The main body of a 40.5 g toy quadcopter carries everything else. Heights are from the floor, positions from the centre with x toward the tail. On each diagonal it holds a 7 x 16 mm motor at radius 44.2 mm, front face at 22.7, and a rotor shaft at radius 50 in two bushes, 2.5 mm outside and 2 long, at 17.4 to 19.4 and 22 to 24; gears on top join the axes, which must keep within 0.1 mm. A clear leg snaps on round each motor by two side windows, about 3 mm wide, upper edge at 19.2. A 33 x 19.2 mm board screws up at (-9.8, -3.4) and (16.8, 3.6), top face at 23.6, and the belly at (-17.5, 0) and (0, ±11.6), at 19.5. The screws are 1.4 x 5 mm and pass through 0.8 mm of board or 1 mm of belly. Wires and a 2 mm lamp lie in each arm. Each rotor lifts 0.25 N, and the craft falls 1.5 m. Yearly need: 200,000.

The 0.1 mm between motor and rotor axes decides the layout: both bores belong in one moulding, so canopy, arms and motor heads are a single ABS piece, injection moulded and painted outside. Lift bends an arm's root by less than 10 N mm, so falls and handling set the walls: about 1 mm in the canopy, and up to 2.1 mm at the arms' roots.

Each motor pushes up into a sleeve with four flats, 6.9 mm apart at the top, which crush on the 7 mm can. The bushes sit between three ribs each, none on the 0.9 mm wall toward the motor. A well above takes the gears.

Two catches on each sleeve reach 0.4 mm into the leg's windows. Their ledges are undercuts, so the mould has a slide between each two arms. The arms are low gables, hollow from below, with a wire channel that widens from 3.2 to 5.4 mm and a saddle for the lamp. Five bosses of 3 mm take thread-forming screws.

CAD program (CadQuery, mm):

```python
"""Upper shell."""

import math
import cadquery as cq

ARMS = {"front left": 225, "front right": 135, "rear right": 45, "rear left": 315}
ROTOR_R = 50
SEAM_Z = 23  # underside of the arms
WALL = 1.05
DRAFT = 1
SHUT_OFF = 3  # degrees, where steel closes on steel
MODULE = 0.4
PINION_TEETH, GEAR_TEETH = 8, 21  # their centres leave a full wall between motor and bushes
MOTOR_R = ROTOR_R - MODULE * (PINION_TEETH + GEAR_TEETH) / 2
MOTOR_D = 7
MOTOR_Z = 22.7
GRIP = 0.1  # interference of the motor's press fit, on flats that crush
CRUSH_PLAY, CRUSH_RAMP = 0.04, 0.4  # the bore's play beside a rib, and the slope that leads onto it
BUSH_D = 2.5
BUSH_L = 2
BUSH_PROUD = 0.1
BUSH_GRIP = 0.04
BUSH_RIB_W = 0.5
CANOPY_BASE_Z = 15
CANOPY = [
    (-23.9, (1.6, 17.0), (1.4, 17.7), (1.0, 18.3), 18.5),
    (-23.4, (3.9, 18.6), (3.6, 19.9), (2.8, 21.0), 21.3),
    (-22.2, (6.3, 19.6), (5.9, 21.4), (4.7, 22.9), 23.4),
    (-20.2, (8.6, 20.2), (8.1, 22.4), (6.6, 24.4), 25.0),
    (-17.4, (10.6, 20.9), (10.1, 23.4), (8.5, 25.8), 26.5),
    (-14.0, (11.8, 21.7), (11.2, 24.3), (9.8, 26.9), 27.9),
    (-10.0, (12.7, 22.3), (11.5, 24.6), (10.3, 28.0), 29.2),
    (-6.0, (14.4, 23.0), (11.1, 24.6), (10.4, 29.1), 30.2),
    (-2.0, (15.3, 23.9), (10.8, 24.9), (10.2, 30.0), 31.0),
    (2.0, (15.3, 24.2), (11.1, 25.4), (9.9, 30.4), 31.5),
    (6.0, (14.7, 24.3), (11.9, 26.2), (9.7, 30.5), 31.8),
    (10.0, (13.8, 24.2), (12.4, 26.8), (9.4, 30.3), 31.8),
    (15.0, (12.6, 23.8), (11.5, 26.6), (8.5, 29.8), 31.2),
    (20.0, (11.0, 23.2), (9.9, 25.9), (7.2, 28.6), 29.9),
    (25.0, (8.3, 22.7), (7.5, 25.0), (5.3, 27.1), 28.1),
    (29.0, (5.7, 22.2), (5.1, 24.0), (3.6, 25.6), 26.3),
    (31.8, (3.5, 21.6), (3.1, 23.1), (2.2, 24.3), 24.7),
    (33.6, (1.8, 20.6), (1.6, 21.7), (1.1, 22.5), 22.7),
]
NOSE_SEAM = [(-28, 20.1), (-18.2, 20.1), (-16.6, SEAM_Z)]  # x, z: the rim drops at the nose and at the cheeks
CHEEK_SEAM = [(-7.9, SEAM_Z), (-7.0, 21.6), (-3.2, 19.5), (6.5, SEAM_Z)]
GROOVE = [
    ((-19.4, 8.1, 18.0), (-1.0, -0.25, 0.2), (0.55, 1, 0.0)),
    ((-19.1, 8.1, 20.8), (-1.0, -0.25, 0.3), (0.5, 1, 0.0)),
    ((-18.2, 8.0, 23.0), (-0.8, -0.25, 0.6), (0.35, 1, -0.1)),
    ((-16.4, 7.8, 24.9), (-0.6, -0.25, 0.8), (0.15, 1, -0.1)),
    ((-14.0, 7.6, 26.3), (-0.4, -0.25, 0.9), (0.0, 1, 0.0)),
    ((-11.0, 7.3, 27.8), (-0.3, -0.25, 1.0), (0.0, 1, 0.1)),
    ((-7.8, 7.0, 29.5), (-0.3, -0.25, 1.0), (0.0, 1, 0.2)),
]
VENT = [(-13.4, 7.7), (-12.8, 8.6), (-10.6, 7.5)]
ARM_FROM, ARM_HALF, ARM_EAVE_Z, ARM_RIDGE_Z, ARM_WALL = 9, 3.7, 24.7, 26.15, 1
CHANNEL = [(22, 1.6), (33, 3)]  # r, half width: the arm's walls thicken toward its root
HEAD_RIM = [(40.1, 4.7), (43.9, 6.2), (50.1, 6.6), (54.5, 3.9)]
HEAD = [
    (SEAM_Z, [(33.6, 0), (33.6, 1.9), *HEAD_RIM, (56.9, 1.3), (57.7, 0)]),
    (24.4, [(34.8, 0), (34.8, 1.8), (40.3, 4.3), (44.3, 5.9), (50.1, 6.5), (54.4, 3.9), (56.5, 1.3), (57.4, 0)]),
    (25.3, [(37.2, 0), (37.2, 1.4), (40.8, 3.8), (44.6, 5.4), (50.1, 6.4), (54.2, 3.9), (55.9, 1.4), (56.6, 0)]),
    (25.8, [(40.6, 0), (40.6, 1.0), (42.0, 2.7), (45.2, 4.6), (50.2, 6.2), (54.0, 3.9), (55.4, 1.5), (55.7, 0)]),
]
WELL_Z, WELL_GEAR_D, WELL_PINION_D = 23.9, 9.6, 5.1
SLEEVE_Z, SLEEVE_D = 17.5, 8.8
PINION_HOLE_D, BEARING_BOSS_D, SHAFT_WAY_D = 4.7, 4.7, 2
SEAT_D, SEAT_DRAFT = 7.04, 0.8
CATCH = [(43.2, 4.9), (45.8, 5.4)]
CATCH_Z = 19.1
CATCH_LAND = 0.3
CATCH_RAMP = 0.65
LAMP_R = 33.8
LAMP_Z = 23.85
LAMP_D = 2
SADDLE_W, SADDLE_L = 3.4, 2.4
BOSS_D = 3
PILOT_D = 1.1
SHELL_SCREWS = [(-17.5, 0), (0, -11.6), (0, 11.6)]
BOARD_SCREWS = [(-9.8, -3.4), (16.8, 3.6)]
CORED_Z = [25, 24.1, 24.1, 28.4, 29.3]  # the pilot holes end at the roof, so that it doesn't sink
BELLY_WALL = 1
BRIDGE_Z = 18.5
BRIDGE_TOP_Z = BRIDGE_Z + BELLY_WALL
BOARD_Z, BOARD_T = 22.8, 0.8


def tan(degrees):
    return math.tan(math.radians(degrees))


def turned(part, angle):
    return part.rotate((0, 0, 0), (0, 0, 1), angle)


def loft(sections, ruled=False):
    return cq.Workplane(obj=cq.Solid.makeLoft(sections, ruled))


def smooth(points):
    """A cubic curve that its control points guide."""
    poles = [cq.Vector(*point) for point in points]
    spans = len(poles) - 3
    knots = [0] * 3 + list(range(spans + 1)) + [spans] * 3
    through = []
    for k in range(spans + 1):
        first = min(k, spans - 1)
        near = poles[first : first + 4]
        for turn in (1, 2, 3):
            spread = zip(near, near[1:], knots[first + turn :], knots[first + 4 :])
            near = [a + (b - a) * ((k - low) / (high - low)) for a, b, low, high in spread]
        through.append(near[0])
    tangents = [(poles[1] - poles[0]) * 3, (poles[-1] - poles[-2]) * 3]
    return cq.Edge.makeSpline(through, tangents=tangents, parameters=[float(k) for k in range(spans + 1)], scale=False)


def inset(rows, wall):
    """Rows of (level, control points) moved inward by a wall; the solid lies left of the points' way."""
    moved = []
    for k, (level, points) in enumerate(rows):
        (low, before), (high, after) = rows[max(k - 1, 0)], rows[min(k + 1, len(rows) - 1)]
        row = []
        for i, point in enumerate(points):
            along = (cq.Vector(*points[min(i + 1, len(points) - 1)]) - cq.Vector(*points[max(i - 1, 0)])).normalized()
            inward = cq.Vector(-along.y, along.x)
            slope = (cq.Vector(*after[i]) - cq.Vector(*before[i])).dot(inward) / (high - low)
            shifted = cq.Vector(*point) + inward * (wall * min(math.hypot(1, slope), 2.2))
            row.append((shifted.x, shifted.y))
        moved.append((level, row))
    return moved


def plan_loft(rows):
    """A solid through level outlines, each given by the control points of its +y half."""
    sections = []
    for z, points in rows:
        halves = [smooth([(x, side * y, z) for x, y in points]) for side in (1, -1)]
        sections.append(cq.Wire.assembleEdges(halves))
    return loft(sections)


def cone(x, y, z, d, to_z, draft=DRAFT):
    """A round of diameter d at z that widens by its draft toward to_z."""
    length = abs(to_z - z)
    start, way = cq.Vector(x, y, z), cq.Vector(0, 0, 1 if to_z > z else -1)
    if not draft:
        return cq.Workplane(obj=cq.Solid.makeCylinder(d / 2, length, start, way))
    return cq.Workplane(obj=cq.Solid.makeCone(d / 2, d / 2 + length * tan(draft), length, start, way))


def block(x0, x1, y0, y1, z, to_z, draft=DRAFT):
    """A rectangle at z that widens by its draft toward to_z."""
    frames = []
    for level, more in ((z, 0), (to_z, abs(to_z - z) * tan(draft))):
        corners = [(x0 - more, y0 - more, level), (x1 + more, y0 - more, level), (x1 + more, y1 + more, level), (x0 - more, y1 + more, level)]
        frames.append(cq.Wire.makePolygon(corners, close=True))
    return loft(frames, True)


def flare(outline, height, draft):
    """A level outline that widens by its draft toward its top."""
    top = outline.offset2D(height * tan(draft), "intersection")[0]
    return loft([outline, top.moved(cq.Location((0, 0, height)))], True)


def side_prism(points, half):
    """An outline in x and z, drawn out to both sides."""
    return cq.Workplane("XZ", origin=(0, half, 0)).polyline(points).close().extrude(2 * half)


def lead_in(x, y, z, d, way, size=0.2):
    """The chamfer at the mouth of a hole that runs up (1) or down (-1) from z."""
    return cq.Workplane(obj=cq.Solid.makeCone(d / 2 + size, d / 2 - size, 2 * size, cq.Vector(x, y, z), cq.Vector(0, 0, way)))


def on_all_arms(part):
    return part.newObject([part.val().moved(cq.Location((0, 0, 0), (0, 0, 1), angle)) for angle in ARMS.values()])


def canopy(wall=0):
    rows = []
    for x, cheek, flank, shoulder, crown in CANOPY:
        skirt = [(cheek[0] + 0.45, CANOPY_BASE_Z), (cheek[0] + 0.2, (CANOPY_BASE_Z + 2 * cheek[1]) / 3)]
        half = [*skirt, cheek, flank, shoulder, (shoulder[0] / 2, crown)]
        rows.append((x, half + [(-y, z) for y, z in half[::-1]]))
    if wall:
        rows = inset(rows, wall)[2:-1]
    sections = []
    for x, points in rows:
        arch = smooth([(x, y, z) for y, z in points])
        sections.append(cq.Wire.assembleEdges([arch, cq.Edge.makeLine(arch.endPoint(), arch.startPoint())]))
    return loft(sections)


def nose_groove(side, wall=0):
    sections = []
    for root, inner, outer in GROOVE:
        root = cq.Vector(*root) + cq.Vector(0.5, -0.85, -0.85) * wall
        corners = [root, root + cq.Vector(*inner) * 4, root + cq.Vector(*outer) * 4.5]
        sections.append(cq.Wire.makePolygon([(p.x, side * p.y, p.z) for p in corners], close=True))
    return loft(sections)


def vent(side):
    outline = cq.Wire.makePolygon([(x, side * y, 24.5) for x, y in VENT][::-side], close=True)
    return flare(outline, 7, DRAFT)


def arm_bar(wall, to_r):
    """The arm's section, a low gable, from inside the canopy to to_r."""
    foot = SEAM_Z - bool(wall)
    half, eave, ridge = ARM_HALF - wall, ARM_EAVE_Z - 0.7 * wall, ARM_RIDGE_Z - 1.07 * wall
    gable = [(half, foot), (half - 0.15, eave), (0, ridge), (0.15 - half, eave), (-half, foot)]
    start = ARM_FROM - bool(wall)
    return cq.Workplane("YZ", origin=(start, 0, 0)).polyline(gable).close().extrude(to_r - start)


def under_seam():
    """All that lies below the seam between the two shells."""
    between_arms = turned(block(ARM_HALF + 0.5, 30, ARM_HALF + 0.5, 30, 20, 24, SHUT_OFF), 135)
    nose = side_prism([*NOSE_SEAM, (NOSE_SEAM[0][0] - 1, SEAM_Z)], 30).intersect(between_arms)
    cheeks = side_prism(CHEEK_SEAM, 30).intersect(block(-15, 15, -20, 20, 18, 24, 15))
    return block(-70, 70, -70, 70, SEAM_Z, -10, 0).cut(nose).cut(cheeks)


def arm_channel():
    end = MOTOR_R - SLEEVE_D / 2 - 0.2
    rows = [(0, CHANNEL[0][1]), *CHANNEL, (ROTOR_R, CHANNEL[1][1])]
    plans = []
    for z in (SEAM_Z - 2, SEAM_Z + 4):
        more = (SEAM_Z - z) * tan(SHUT_OFF)
        plans.append(cq.Wire.makePolygon([(r, side * (half + more), z) for side in (1, -1) for r, half in rows[::side]], close=True))
    profile = [(0, SEAM_Z - 2), (end + 0.3, SEAM_Z - 2), (end - 0.6, SEAM_Z + 4), (0, SEAM_Z + 4)]
    return arm_bar(ARM_WALL, MOTOR_R).intersect(side_prism(profile, 5)).intersect(loft(plans, True))


def canopy_room():
    room = canopy(WALL)
    for side in (1, -1):
        room = room.cut(nose_groove(side, WALL))
    return room


def motor_seat(floor, mouth):
    """A bore with four flats that crush on the can toward its floor."""
    half = (MOTOR_D - GRIP) / 2
    flats = turned(block(-half, half, -half, half, floor, mouth, SEAT_DRAFT), 45)
    return cone(0, 0, floor, SEAT_D, mouth, SEAT_DRAFT).intersect(flats).translate((MOTOR_R, 0, 0))


def crush_bore(d, grip, mouth, land, floor, width):
    """A bore that clears a pin of diameter d, but for three ribs, one of them on +x, that grip it from land to floor."""
    slope = math.degrees(math.atan2((grip + CRUSH_PLAY) / 2, CRUSH_RAMP))
    bore = cone(0, 0, mouth, d + CRUSH_PLAY, floor, 0)
    for angle in (0, 120, 240):
        rib = turned(block(d / 4, d, -width / 2, width / 2, floor, mouth, 0), angle)
        rib = rib.cut(cone(0, 0, land, d - grip, floor, 0)).cut(cone(0, 0, land, d - grip, mouth, slope))
        bore = bore.cut(rib)
    return bore


def catch(side):
    """Its ramp spreads the leg's wall, which springs back over the ledge. A fingernail at the leg's rim frees it."""
    root = SLEEVE_D / 2 - 0.5
    ends = []
    for r, tip in CATCH:
        end = [(root, SLEEVE_Z), (tip - CATCH_RAMP, SLEEVE_Z), (tip, CATCH_Z - CATCH_LAND), (tip, CATCH_Z), (root, CATCH_Z)]
        ends.append(cq.Wire.makePolygon([(r, side * t, z) for t, z in end], close=True))
    return loft(ends, True)


def gear_well():
    tangent = math.acos((WELL_GEAR_D - WELL_PINION_D) / 2 / (ROTOR_R - MOTOR_R))
    (gear_x, gear_y), (pinion_x, pinion_y) = [
        (r - d / 2 * math.cos(tangent), d / 2 * math.sin(tangent)) for r, d in ((ROTOR_R, WELL_GEAR_D), (MOTOR_R, WELL_PINION_D))
    ]
    outline = (
        cq.Workplane("XY", origin=(0, 0, WELL_Z))
        .moveTo(gear_x, -gear_y)
        .threePointArc((ROTOR_R + WELL_GEAR_D / 2, 0), (gear_x, gear_y))
        .lineTo(pinion_x, pinion_y)
        .threePointArc((MOTOR_R - WELL_PINION_D / 2, 0), (pinion_x, -pinion_y))
        .close()
    )
    return flare(outline.val(), 4, 2)


def motor_head():
    """An arm with its head: gear well above, motor sleeve and bearing boss below."""
    head = (
        arm_bar(0, MOTOR_R)
        .union(plan_loft(HEAD))
        .union(cone(MOTOR_R, 0, SLEEVE_Z, SLEEVE_D, SEAM_Z))
        .union(cone(ROTOR_R, 0, SLEEVE_Z, BEARING_BOSS_D, SEAM_Z))
        .union(catch(1))
        .union(catch(-1))
        .cut(gear_well())
        .cut(motor_seat(MOTOR_Z, SLEEVE_Z))
        .cut(cone(MOTOR_R, 0, WELL_Z, PINION_HOLE_D, MOTOR_Z))
        .cut(cone(ROTOR_R, 0, WELL_Z, SHAFT_WAY_D, SLEEVE_Z))
    )
    seat = BUSH_L - BUSH_PROUD
    # No rib of a bush's seat lies on the wall toward the motor
    for mouth, way in ((SLEEVE_Z, 1), (WELL_Z, -1)):
        bore = crush_bore(BUSH_D, BUSH_GRIP, mouth, mouth + way * (CRUSH_RAMP + 0.15), mouth + way * seat, BUSH_RIB_W)
        head = head.cut(bore.translate((ROTOR_R, 0, 0))).cut(lead_in(ROTOR_R, 0, mouth, BUSH_D, way, 0.12))
    return head


def lamp_saddle():
    """Under the arm's roof; a dab of glue holds the lamp in it."""
    lamp = cq.Workplane().cylinder(3 * SADDLE_L, LAMP_D / 2 + 0.02).rotate((0, 0, 0), (0, 1, 0), 90)
    saddle = block(LAMP_R, LAMP_R + SADDLE_L, -SADDLE_W / 2, SADDLE_W / 2, LAMP_Z, ARM_EAVE_Z + 0.4, 2)
    return saddle.cut(lamp.translate((LAMP_R, 0, LAMP_Z)))


def make_upper_shell():
    shell = canopy()
    for side in (1, -1):
        shell = shell.cut(nose_groove(side))
    shell = (
        shell.cut(under_seam())
        .union(on_all_arms(motor_head()))
        .cut(canopy_room())
        .cut(on_all_arms(arm_channel()))
        .union(on_all_arms(lamp_saddle()))
    )
    for side in (1, -1):
        shell = shell.cut(vent(side))
    # Bosses for the lower shell and the board
    within = canopy(WALL / 2)
    feet = [BRIDGE_TOP_Z] * len(SHELL_SCREWS) + [BOARD_Z + BOARD_T] * len(BOARD_SCREWS)
    for (x, y), z, end in zip(SHELL_SCREWS + BOARD_SCREWS, feet, CORED_Z):
        shell = shell.union(cone(x, y, z, BOSS_D, 33).intersect(within))
        shell = shell.cut(cone(x, y, z, PILOT_D + 0.06, end, -SEAT_DRAFT)).cut(lead_in(x, y, z, PILOT_D, 1))
    return shell


result = make_upper_shell()
```
